- Carries two guide rails and a gear rack on a vertical lifting mast that slides through a carriage.
- Datum: mast's centre line and lower end; y across, z up.
- Mast core: 80 mm square tube, 2,170 mm long, joined to the back.
- Front: rails 23 mm wide, 2,140 mm long, at y = ±62. M6 screws at 60 mm pitch from z = 42 to 2,142, reaching 7 mm in.
- Back: rack 24 mm square, its back face at y = 60, tooth roots at y = 79.5. M6 screws at y = 68, 120 mm pitch, z = 252 to 2,052, reaching 7.5 mm in. Dowels, 6 mm, at z = 312 and 1,992.
- Rails and rack must be parallel.
- Load: 6 kN along the rack when the brake drops in; in a hard stop, 7.3 kN pulls on each rail over an 84 mm long block.
- Indoors, wood dust; 30 a year.

Rails and rack share one plate, so their seats can be milled parallel. It is S235 bright flat, 160 × 12 mm, sawn to 2,170 mm and welded to the tube. The pair is straightened before milling, because welding bends it.

On the front, 2 mm is milled away on both sides of a land 101 mm wide. The land's flanks, at ±50.5 mm, locate the rails. On the back, a 2 mm step at y = 60 locates the rack. Eight millimetres remains between rack and rail, just enough for 7.5 mm of screw. The rack's holes fall midway between the rail's, 30 mm apart in height.

The rails stand 22 mm outside the tube. In a hard stop, the stress at the tube's edge is 7,300 × 22 / (84 × 12² / 6) = 80 MPa.

Six 6.6 mm holes along the middle can hold the bare plate down; the tube covers them once it is welded on. Threads and dowel holes follow at assembly.

The model, in CadQuery:

```python
"""Rail plate. Here x is the brief's y, and y is the brief's z; z = 0 is the plate's back, 40 mm in front of the mast's centre line."""

import cadquery as cq

SIDES = (-1, 1)


def row(count, pitch, middle=0):
    return [middle + (k - (count - 1) / 2) * pitch for k in range(count)]


CLEAR = {4: 4.5, 5: 5.5, 6: 6.6, 8: 9, 10: 11, 12: 13.5}
DOWEL_D = 6
HEAD_Z, HEAD_H = 2000, 200
PAD_T = 12
BEAM_H = 200
BRIDGE_Z = HEAD_Z + HEAD_H + PAD_T
BRIDGE_TOP = BRIDGE_Z + BEAM_H
RAIL_W = 23
RAIL_PITCH = 60
BLOCK_H = 40
MODULE = 2
TEETH = 30
PINION_R = MODULE * TEETH / 2
RACK = 24
RACK_HOLE_PITCH = 120
RACK_HOLE_Y = -14
SHORT_RACK = (306, 16)
STRIP_T = 10
SEAT_Z = BRIDGE_TOP + STRIP_T
PLATE_T = 20
BASE_Z = SEAT_Z + BLOCK_H
DECK = BASE_Z + PLATE_T
RAIL_PLATE_W = 160
RAIL_PLATE_T = 12
SEAT_CUT = 2
LIFT_RAIL_Y = 62
LIFT_PINION = (112, DECK + 100)      # y, z
LAND_W, RACK_BACK_Y = 2 * LIFT_RAIL_Y - RAIL_W, LIFT_PINION[0] - PINION_R + MODULE - RACK
RAIL_PLATE_CLAMPS = row(6, 330)
MAST_TOP, FALL_STOP_T, MAST_CAP_T = 4470, 20, 12
TOOL_Z = 2256
TOOL_FLANGE_T = 12
MAST_Z = TOOL_Z + TOOL_FLANGE_T
MAST_L = MAST_TOP - FALL_STOP_T - MAST_CAP_T - MAST_Z
LIFT_HOLES = 36
LIFT_RAIL_Z = 3360
LIFT_RACK_Z = 3420


def rack_screws(count, middle=0):
    return row(count, RACK_HOLE_PITCH, middle)


def rack_dowels(count, middle=0):
    return row(2, (count - 2) * RACK_HOLE_PITCH, middle)


LIFT_RAIL_HOLES = [(s * LIFT_RAIL_Y, z) for s in SIDES for z in row(LIFT_HOLES, RAIL_PITCH, LIFT_RAIL_Z)]
LIFT_RACK_HOLES, LIFT_RACK_DOWELS = ([(LIFT_PINION[0] - PINION_R + RACK_HOLE_Y, z) for z in spots(SHORT_RACK[1], LIFT_RACK_Z)] for spots in (rack_screws, rack_dowels))

plate = (
    cq.Workplane("XY")
    .box(RAIL_PLATE_W, MAST_L, RAIL_PLATE_T, centered=(True, False, False))
    .pushPoints([(y, z - MAST_Z) for y, z in LIFT_RAIL_HOLES + LIFT_RACK_HOLES])
    .circle(6 / 2)
    .cutBlind(RAIL_PLATE_T)
    .pushPoints([(y, z - MAST_Z) for y, z in LIFT_RACK_DOWELS])
    .circle(DOWEL_D / 2)
    .cutBlind(RAIL_PLATE_T)
    .pushPoints([(0, MAST_L / 2 + z) for z in RAIL_PLATE_CLAMPS])
    .circle(CLEAR[6] / 2)
    .cutBlind(RAIL_PLATE_T)
)

# the rails' seats, each with a shoulder
rail_seats = (
    cq.Workplane("XY", origin=(0, 0, RAIL_PLATE_T))
    .pushPoints([(s * (RAIL_PLATE_W + LAND_W) / 4, MAST_L / 2) for s in SIDES])
    .rect((RAIL_PLATE_W - LAND_W) / 2, MAST_L)
    .extrude(-SEAT_CUT)
)

# the rack's
rack_seat = cq.Workplane("XY", origin=(RACK_BACK_Y, 0, 0)).box(
    RAIL_PLATE_W / 2 - RACK_BACK_Y, MAST_L, SEAT_CUT, centered=False
)

result = plate.cut(rail_seats).cut(rack_seat)
```
